We need a name label for the front of a children's door toy. It goes on a smooth, glossy ABS chin that bulges outward: a cylinder of radius 125 mm whose axis runs up and down. The clear field is 74 mm wide and 15 mm high between a crease above and a rounded edge below, and the field's two lower corners are rounded away. Children will pick at it and wipe it with a damp cloth, and it must not lift at the ends over the toy's life indoors. It carries no load. Quantity is 100,000 a year, put on by hand at the end of the line.

A picked-at label fails first at its corners, so this one has none: it is a 70 × 13 mm strip with full half-round ends. The round ends also keep clear of the field's rounded lower corners. Around it remain 2 mm at each end and 1 mm above and below, enough for placing by hand.

The material is self-adhesive PET film, 0.3 mm thick in all. It stands up to damp wiping, and it is thin enough to follow the chin. Over its length the ends fall 125 − √(125² − 35²) = 5.0 mm behind the middle, and the bend strains the film by only 0.3 / 250 = 0.12%, so it has little urge to spring flat.

The curve runs one way only, so a flat blank wraps on without creases. The label's 70 mm is measured straight across the chin; round the curve that makes 2 × 125 × arcsin(35 / 125) = 71 mm, with the angle in radians, and this is the length of the blank. It is cut with a steel-rule die, which is cheap to make and quick enough for this quantity.

The model, in CadQuery:

```python
"""Label."""

import cadquery as cq

CHIN_R = 125
LABEL_L = 70
LABEL_W = 13
LABEL_T = 0.3


def barrel(radius, inset=0, length=160):
    """What lies under a cylinder whose crown runs along the Y axis."""
    return cq.Workplane("XZ", origin=(0, 0, -radius)).circle(radius - inset).extrude(length / 2, both=True)


label = (
    cq.Workplane("XY", origin=(0, 0, -8))
    .slot2D(LABEL_L, LABEL_W)
    .extrude(10)
    .intersect(barrel(CHIN_R, -LABEL_T - 0.01))
    .cut(barrel(CHIN_R, -0.01))
)

result = label
```
